A robot's door turns on a vertical 10 mm shaft, which this part carries under a sheet metal tray. Datum: the tray's underside, on the shaft's axis.

Requirements:
- The tray is 3 mm thick and has a 32.2 mm hole. M4 screws come down through it at radius 25, at 30, 150 and 270 degrees.
- Two sealed ball bearings, 10 x 26 x 8. The upper one's top face lies 4.5 mm above the datum, under a spacer and a pulley.
- The shaft ends 39 mm below the datum. A clip holds it just under the lower bearing.
- A 40 mm encoder hangs below, its seat 5 mm above the shaft's end, on two M3 screws at radius 16.5.
- The shaft is pressed in from above, with the upper bearing's inner ring (15 mm outside) supported from below.
- A hand on the door puts up to 100 N sideways on the shaft, 40 mm above the datum.
- Indoor use; 1,500 a year.

Its bearing seats, pilot and flange share one axis, so it is turned from 60 mm bar in 6061-T6. The flange is 8 mm thick and takes three M4 threads right through. A 32 mm pilot centres it in the tray.

The bearing seats are 25.99 mm, a light press, one at each end. Their centres lie 30.5 mm apart. With 100 N at 40 mm up, the upper bearing is 39.5 mm below the load. The lower one then takes 100 x 39.5 / 30.5 = 130 N and the upper one 230 N.

Between the seats the bore is 22 mm. That leaves a 2 mm shoulder for each outer ring, and lets a tube pass up to back the upper inner ring while the shaft is pressed in. The body is 40 mm across, like the encoder. Its two M3 threads, 8 mm deep, run in the wall with 2 mm of metal on either side.

CAD program (build123d, mm):

```python
"""Bearing housing. The origin is on the floor, on the shaft's axis: the tray's underside, the datum, lies at z = 459."""

import math
from build123d import *

HIGH = (Align.CENTER, Align.CENTER, Align.MAX)
UP = (0, 0, 1)
DOWN = (0, 0, -1)
PITCH = {3: 0.5, 4: 0.7, 5: 0.8, 6: 1, 8: 1, 12: 1, 16: 1}  # M8, M12 and M16 are fine threads
BEARING_W = 8
BEARING_SEAT_D = 25.99
HOUSING_Z, HOUSING_D, HOUSING_FLANGE_D, HOUSING_FLANGE_T, HOUSING_PILOT_D, HOUSING_BORE, HOUSING_SCREW_R = 425, 40, 60, 8, 32, 22, 25
ENCODER_SCREW_R = 16.5
SHIM_T = 2
SHEET = 3
DRIVE_TOP = 462


def polar(r, angle):
    return r * math.cos(math.radians(angle)), r * math.sin(math.radians(angle))


def circle_of(r, count, start=0.0, centre=(0, 0)):
    return [(centre[0] + x, centre[1] + y) for x, y in (polar(r, start + k * 360 / count) for k in range(count))]


def facing(point, direction):
    """A place whose z axis points along direction, and whose x axis is level."""
    z = Vector(direction).normalized()
    return Location(Plane(point, x_dir=(1, 0, 0) if abs(z.Z) > 0.999 else Vector(UP).cross(z), z_dir=z))


def on_level(points, z, direction=UP):
    return [facing((x, y, z), direction) for x, y, *_ in points]


def tapped_holes(places, d, depth):
    """Blind threads with the core drilled on by three pitches."""
    with Locations(*places):
        Cylinder(d / 2, depth, align=HIGH, mode=Mode.SUBTRACT)
        Cylinder((d - PITCH[d]) / 2, depth + 3 * PITCH[d], align=HIGH, mode=Mode.SUBTRACT)


def turned(*points):
    """A solid of revolution about z, from the corners (r, z) of its section."""
    with BuildPart() as part:
        with BuildSketch(Plane.XZ):
            Polygon(*points, align=None)
        revolve(axis=Axis.Z)
    return part.part


HOUSING_SCREWS = circle_of(HOUSING_SCREW_R, 3, 30)
ENCODER_SCREWS = circle_of(ENCODER_SCREW_R, 2)
PULLEY_Z = DRIVE_TOP + 3.5
HOUSING_TOP, HOUSING_SEAT = PULLEY_Z - SHIM_T, DRIVE_TOP - SHEET
ENCODER_THREAD = 8

seat, flange = BEARING_SEAT_D / 2, HOUSING_SEAT - HOUSING_FLANGE_T
with BuildPart() as housing:
    add(turned((seat + 0.5, HOUSING_Z), (HOUSING_D / 2, HOUSING_Z), (HOUSING_D / 2, flange), (HOUSING_FLANGE_D / 2, flange), (HOUSING_FLANGE_D / 2, HOUSING_SEAT),
               (HOUSING_PILOT_D / 2, HOUSING_SEAT), (HOUSING_PILOT_D / 2, HOUSING_TOP - 0.5), (HOUSING_PILOT_D / 2 - 0.5, HOUSING_TOP), (seat + 0.5, HOUSING_TOP), (seat, HOUSING_TOP - 0.5),
               (seat, HOUSING_TOP - BEARING_W), (HOUSING_BORE / 2, HOUSING_TOP - BEARING_W), (HOUSING_BORE / 2, HOUSING_Z + BEARING_W), (seat, HOUSING_Z + BEARING_W), (seat, HOUSING_Z + 0.5)))
    with Locations(*on_level(HOUSING_SCREWS, HOUSING_SEAT)):
        Cylinder(2, HOUSING_FLANGE_T, align=HIGH, mode=Mode.SUBTRACT)
    tapped_holes(on_level(ENCODER_SCREWS, HOUSING_Z, DOWN), 3, ENCODER_THREAD)

result = housing.part
```
